Face half of a toy's remote, which also stores the 14 g aircraft. Datum: middle of the remote's back; x across, y up the face, z outward.

- Rear half joins at z 14, with a 1 mm lip that rises inside this half's edge to z 15.1; circuit board top at z 12.
- Lamp: Ø3 on the board at (0, 17.7), top at z 17.2, to be seen in the bay.
- Sticks pivot at (±40.7, 0, 20), tilt 25° and carry domes of 13.6 mm radius about the pivot.
- Buttons: Ø8.8 at (±50.5, 18.2); Ø6.2 at (±54, −15), (±54, −24), (±44.6, −24). Each has a flange behind the face, 1 mm wide and 1 mm thick, with its top at z 27.5.
- Aircraft: four Ø8 motor housings on a 36 mm square round x = y = 0, belly 22 mm square, 0.6 mm above the housings' feet. Its hubs, 25.2 mm above the feet, must stay below z 39.8. It is stowed with its guards off and its blades, 23 mm above the feet, turned sideways.
- Lid: pins Ø2.8 out to x ±41.3, on an axis at y 27.2, z 32.5. Posts on the rear half can rise beside the pins to lock them. A hook on the lid, 10 mm wide at y −30.3, goes down through the lid's seat and snaps under it with a 1 mm barb.
- Screws 2.2 × 8 from behind at (±32.5, 19.8), (±53, −39), heads at z 15.5. There the rear half has Ø5 ribbed sockets, from z 17 to 19.4, for this half's bosses.

Make 200,000 a year.

The depth is tight: the aircraft has to fit between the board and the lid. I sink a 25 mm square well and four Ø9.1 pockets to z 13.8. Their floors are 1.3 mm thick and end at z 12.5, 0.5 mm above the board. The hubs then reach z 39.0.

The shell is moulded in ABS, with a 1.8 mm face (1.4 mm in the sunk panel round the sticks and small buttons), 2.2 mm sides and 1.5 mm bay walls.

Each stick has a 20.2 mm hole in a raised ring, flared inward to follow the dome with about 0.7 mm of room. Button holes have 0.3 mm of play all round.

The lid's pins drop into slots 3.2 mm longer than they need and slide back under a roof. The rear half's posts then fill the open ends. This gives a closed bearing without slides in the mould or a separate hinge pin. The shoulders swell outward to cover the bearings.

The screws bite into 4.8 mm bosses that end at z 17.

The part in CadQuery (millimetres):

```python
"""Front shell."""

import math
from functools import cache
import cadquery as cq

DRAFT = 1
PITCH = 36  # motor to motor
BLADE_Z = 23
JOINT, FACE = 14, 30  # heights of the shells' joint and of the face
SIDE, SKIN, INNER = 2.2, 1.8, 1.5  # walls
LIP_H, LIP_PLAY = 1.2, 0.2
BEVEL_FROM = 21
CASE = ((35, 29.5, 2.5), (42, 32.3, 4.5), (56.5, 31, 8), (68, 19.5, 7), (62.6, 9.5, 4), (62.7, -33, 3), (64, -39, 3), (63.5, -53, 8), (37.5, -55, 2), (33.5, -52, 2))
FACE_EDGE = ((37, 28.4, 2.5), (43, 28.4, 3), (52, 25.6, 5), (64.5, 19.5, 4), (60.4, 10, 4), (60.5, -33, 1.5), (61.3, -37, 2), (61.5, -42, 2.5), (37.5, -47, 1), (34, -43.5, 1))
PANEL, PANEL_DEEP = ((58.5, 9, 3.5), (58.5, -30, 3.5)), 0.4
BAND_FOOT, BAND_TOP, BAND_H = ((37, -28, 1), (37, -40, 6)), ((32, -28.5, 1), (32, -33.5, 3)), 1.8  # raised band under the lid
LID = ((38.3, 25.2, 1.5), (38.3, 16.3, 6), (18.2, 10.6, 10), (18.2, -12, 11), (38.7, -16, 7), (38.7, -30.3, 7))
LID_PLAY = 0.3
LEDGE, SEAT_DRAFT, BAY_FLOOR, POCKET_FLOOR = 28.9, 10, 16, 13.8
BAY_W, BAY_Y, BAY_INSET = 51.4, (-26, 23.9), 1.7
WELL, WELL_CORNER, POCKET_D = 25, 4, 9.1
LAMP_Y, LAMP_D, PIP_Y, PIP_D = 17.7, 3, -21, 4
HINGE_Y, HINGE_D, PIN_D, PIN_END, PIN_WAY, PIN_PLAY = 27.2, 3.4, 2.8, 41.3, 3.2, 0.15
HINGE_Z = POCKET_FLOOR + BLADE_Z - 4.3  # close under the stowed blades, so that the lid's wings swing past them
POST_Y = HINGE_Y - PIN_D / 2 - PIN_PLAY - PIN_WAY / 2  # where the pins drop in
RAIL_Y = (25.7, 28.4)
RAIL_TOP = HINGE_Z - HINGE_D / 2 - PIN_PLAY
KNUCKLE_X, KNUCKLE_TOP, KNUCKLE_RISES = 38.7, HINGE_Z + 2.9, FACE - 6  # the shoulders swell over the pins
KNUCKLE, KNUCKLE_FOOT = ((4.6, 29.9, 2), (5, 25.5, 1.5), (4.4, 21, 2)), ((13, 30.2, 4), (21, 25.5, 3), (4, 14.5, 4))  # x from KNUCKLE_X
CATCH_SLOT = ((6.6, -27.7, 0.4), (5.6, -30.6, 0.3))
CATCH_NOTCH = ((7.4, -25.7, 0.4), (6.4, -28.1, 0.4))
CASE_SCREWS = ((32.5, 19.8), (53, -39))
PILOT = 1.75
BOSS = 4.8
TOWER_TOP = 17
SPIGOT = 2.4
STICK_X = 40.7
STICK_HOLE = 20.2
BEZEL_D = 23
BEZEL_H = 0.6
LARGE_BUTTONS, SMALL_BUTTONS = ((50.5, 18.2),), ((54, -15), (54, -24), (44.6, -24))
LARGE_D = 8.8
SMALL_D = 6.2
BUTTON_PLAY = 0.3
FLANGE = 1
FLANGE_T = 1
FLANGE_PLAY = 0.35
FLANGE_TOP = FACE - SKIN - 0.7
DECK = 12


def lean(height, degrees=DRAFT):
    return height * math.tan(math.radians(degrees))


def both_sides(places):
    return [(side * x, y) for side in (-1, 1) for x, y in places]


def placed(part, places):
    """Copies of a feature at these places."""
    copies = [part.val().moved(cq.Location(cq.Vector(x, y, 0))) for x, y in places]
    return cq.Workplane(obj=cq.Compound.makeCompound(copies))


def turned(*profile):
    """A body of revolution about z through (radius, height)."""
    return cq.Workplane("XZ").polyline(profile).close().revolve(360, (0, 0, 0), (0, 1, 0))


def peg(d, z0, z1, draft=DRAFT):
    """A cone that is d across at z0 and narrows toward z1; a negative draft widens it."""
    return turned((0, z0), (d / 2, z0), (d / 2 - lean(abs(z1 - z0), draft), z1), (0, z1))


def block(x0, x1, wide, z0, z1, draft=0, y=0):
    """A block from x0 to x1, centred on y, that narrows from z0 to z1."""
    long, less = abs(x1 - x0), 2 * lean(abs(z1 - z0), draft)
    return (
        cq.Workplane("XY", origin=((x0 + x1) / 2, y, z0))
        .rect(long, wide)
        .workplane(offset=z1 - z0)
        .rect(long - less, wide - less)
        .loft(ruled=True)
    )


def slab(wide, *side_view):
    """A plate across y with this outline in x and z."""
    return cq.Workplane("XZ").polyline(side_view).close().extrude(wide / 2, both=True)


def outline(half, inset=0):
    """A symmetric outline with rounded corners, from its right half."""
    rows = [*half, *[(-x, y, back) for x, y, back in half[::-1]]]
    points, backs, corners = [], [], []
    for before, (x, y, back), after in zip(rows[-1:] + rows[:-1], rows, rows[1:] + rows[:1]):
        here = cq.Vector(x, y, 0)
        come = (here - cq.Vector(before[0], before[1], 0)).normalized()
        go = (cq.Vector(after[0], after[1], 0) - here).normalized()
        points.append(here + cq.Vector(come.y + go.y, -come.x - go.x, 0) * (inset / (1 + come.dot(go))))
        backs.append(max(back + inset * come.cross(go).z / (1 + come.dot(go)), 0.3))
    for k, point in enumerate(points):
        ends = []
        for other in (k - 1, (k + 1) % len(points)):
            edge = points[other] - point
            ends.append(point + edge * (backs[k] / max(edge.Length, 1.05 * (backs[k] + backs[other]))))
        corners.append((ends[0], point, ends[1]))
    edges = []
    for this, following in zip(corners, corners[1:] + corners[:1]):
        edges.append(cq.Edge.makeBezier(list(this)))
        edges.append(cq.Edge.makeLine(this[2], following[0]))
    return cq.Wire.assembleEdges(edges)


def lofted(*levels):
    """A body through (height, outline, inset): straight between two levels, curved through three."""
    wires = [outline(half, inset).moved(cq.Location(cq.Vector(0, 0, z))) for z, half, inset in levels]
    return cq.Workplane(obj=cq.Solid.makeLoft(wires, len(levels) == 2)).clean()


def pilot_hole(d, mouth, end):
    """A cored hole for a self-tapping screw, with a lead-in."""
    return turned((0, mouth), (d / 2 + 0.2, mouth), (d / 2 + 0.02, mouth + math.copysign(0.3, end - mouth)), (d / 2 - lean(abs(end - mouth), 0.5), end), (0, end))


def between(a, b, share):
    return tuple(tuple(p + (q - p) * share for p, q in zip(one, other)) for one, other in zip(a, b))


@cache
def front_body(depth):
    """The front half; depth 0 is its outside and 1 its inside."""
    side, knee, top = SIDE * depth, lean(BEVEL_FROM - JOINT), FACE - SKIN * depth
    return (
        lofted((JOINT, CASE, side), (BEVEL_FROM, CASE, side + knee))
        .union(lofted((BEVEL_FROM, CASE, side + knee), (BEVEL_FROM + 0.62 * (top - BEVEL_FROM), between(CASE, FACE_EDGE, 0.3), 0.9 * side + knee), (top, FACE_EDGE, 0.7 * side)))
        .union(lofted((top - 0.1, BAND_FOOT, 0), (top + BAND_H, BAND_TOP, 0)))
    )


def lip(inset):
    """What lies within the step where the shells overlap."""
    return lofted((JOINT, CASE, inset), (JOINT + LIP_H + SIDE / 2 - inset, CASE, inset + 0.04))


@cache
def bay(grown):
    """The lid's seat and the aircraft's bay, well and pockets, grown by a wall's thickness."""
    top = FACE + BAND_H + 1
    draft = -DRAFT if not grown else -0.6
    waisted = ((LID[0][0], LID[0][1] + BAY_INSET, LID[0][2]), *LID[1:])
    deep = lofted((BAY_FLOOR - grown, waisted, BAY_INSET + 0.3 - grown), (LEDGE, waisted, BAY_INSET - grown)).intersect(
        block(-BAY_W / 2 - grown, BAY_W / 2 + grown, BAY_Y[1] - BAY_Y[0] + 2 * grown, BAY_FLOOR - grown, LEDGE, draft, sum(BAY_Y) / 2)
    )
    well, less = ((WELL / 2, WELL / 2, WELL_CORNER), (WELL / 2, -WELL / 2, WELL_CORNER)), min(grown, 1.3)
    pockets = [(x, y) for x in (-PITCH / 2, PITCH / 2) for y in (-PITCH / 2, PITCH / 2)]
    return (
        lofted((LEDGE - grown, LID, -LID_PLAY - grown), (top, LID, -LID_PLAY - grown - lean(top - LEDGE, SEAT_DRAFT)))
        .union(deep)
        .union(lofted((POCKET_FLOOR - less, well, 0.3 - less), (BAY_FLOOR, well, -less)))
        .union(placed(peg(POCKET_D + 2 * less, BAY_FLOOR, POCKET_FLOOR - less), pockets))
    )


def hinge_way():
    """Each lid pin drops in at the near end of this slot and slides back under its roof."""
    room = PIN_D / 2 + PIN_PLAY
    way = (
        block(LID[0][0] + LID_PLAY, PIN_END + 0.3, 2 * room + PIN_WAY, HINGE_Z + room, JOINT + 2 * LIP_H, -0.5, HINGE_Y - PIN_WAY / 2)
        .edges(">Z")
        .edges(">Y")
        .fillet(room)
    )
    # cores the shoulder out
    core = slab(2 * room + PIN_WAY - 1.5, (PIN_END, FACE - 4), (PIN_END, HINGE_Z - 1), (PIN_END + 6, FACE - SKIN - 0.5), (PIN_END + 6, FACE - 4))
    return way.union(core.translate((0, HINGE_Y - PIN_WAY / 2, 0)))


def hinge_mouth():
    return block(LID[0][0] + LID_PLAY + 0.05, PIN_END + 0.25, PIN_WAY - 0.1, HINGE_Z, KNUCKLE_TOP + 0.2, 0.5, POST_Y)


def pair(part):
    """A feature on the right, and its mirror image."""
    return part.mirror("YZ", union=True)


@cache
def knuckle():
    """The right shoulder's gentle rise to the bearing of the lid's pin."""
    return (
        lofted((KNUCKLE_RISES, KNUCKLE_FOOT, 0), (KNUCKLE_TOP - 1, KNUCKLE, 0))
        .union(lofted((KNUCKLE_TOP - 1, KNUCKLE, 0), (KNUCKLE_TOP - 0.35, KNUCKLE, 0.4), (KNUCKLE_TOP, KNUCKLE, 1)))
        .translate((KNUCKLE_X, 0, 0))
        .intersect(block(KNUCKLE_X - 0.1, 2 * KNUCKLE_X, 4 * HINGE_Y, KNUCKLE_RISES, KNUCKLE_TOP + 1, 0.6))
    )


@cache
def front_openings():
    """All that passes through the front from inside."""
    bezel_top = FACE + BEZEL_H
    stick = turned((0, FACE - SKIN - 1), (STICK_HOLE / 2 + 2.5, FACE - SKIN - 1), (STICK_HOLE / 2 + 0.02, bezel_top - 0.5), (STICK_HOLE / 2, bezel_top + 0.2), (0, bezel_top + 0.2))
    holes = placed(stick, both_sides([(STICK_X, 0)]))
    for d, places in ((LARGE_D, LARGE_BUTTONS), (SMALL_D, SMALL_BUTTONS)):
        holes = holes.union(placed(peg(d + 2 * BUTTON_PLAY, FACE + 0.2, FACE - SKIN - 0.5, -DRAFT), both_sides(places)))
    # the lid's seat is eased round these flanges
    eased = peg(SMALL_D + 2 * (FLANGE + FLANGE_PLAY), FACE - SKIN, FLANGE_TOP - FLANGE_T, -20)
    return (
        holes.union(placed(eased, both_sides(SMALL_BUTTONS[-1:])))
        .union(peg(LAMP_D + 0.4, BAY_FLOOR + 0.2, BAY_FLOOR - INNER - 0.5, -DRAFT).translate((0, LAMP_Y, 0)))
        .union(lofted((LEDGE - INNER - 1, CATCH_SLOT, 0), (LEDGE + 0.1, CATCH_SLOT, 0.04)))
        .union(pair(hinge_way()))
        .union(pair(hinge_mouth()))
    )


@cache
def make_front_shell():
    tower = turned((0, TOWER_TOP), (BOSS / 2 - 0.3, TOWER_TOP), (BOSS / 2, TOWER_TOP + 0.3), (BOSS / 2, TOWER_TOP + SPIGOT + 0.2), (BOSS / 2 + 0.12, FACE), (0, FACE))
    inside = (
        bay(INNER)
        .union(placed(tower, both_sides(CASE_SCREWS)))
        .intersect(front_body(0.5).union(block(-BAY_W / 2, BAY_W / 2, BAY_W, DECK, JOINT)))
    )
    panel = lofted((FACE - PANEL_DEEP, PANEL, 0.2), (FACE + 0.1, PANEL, 0)).cut(
        block(-BAND_FOOT[0][0], BAND_FOOT[0][0], 8, FACE - 1, FACE + 1, 0, PANEL[1][1])
    )
    shell = (
        front_body(0)
        .union(pair(knuckle()))
        .union(block(-KNUCKLE_X - 1, KNUCKLE_X + 1, RAIL_Y[1] - RAIL_Y[0], FACE - 0.1, RAIL_TOP, 10, sum(RAIL_Y) / 2))
        .cut(front_body(1))
        .cut(lip(SIDE / 2 - LIP_PLAY / 2))
        .cut(panel)
        .union(placed(peg(BEZEL_D + 0.6, FACE - PANEL_DEEP - 0.1, FACE + BEZEL_H, 30), both_sides([(STICK_X, 0)])))
        .union(inside)
        .cut(bay(0))
        .cut(lofted((LEDGE - 0.5, CATCH_NOTCH, 0.02), (LEDGE + 0.1, CATCH_NOTCH, 0)))
        .union(peg(PIP_D, BAY_FLOOR - 0.1, BAY_FLOOR + 0.4, 45).translate((0, PIP_Y, 0)))
        .cut(front_openings())
    )
    for place, roof in zip(CASE_SCREWS, (LEDGE - INNER, FACE - SKIN)):
        shell = shell.cut(placed(pilot_hole(PILOT, TOWER_TOP, roof + 0.2), both_sides([place])))
    return shell


result = make_front_shell()
```
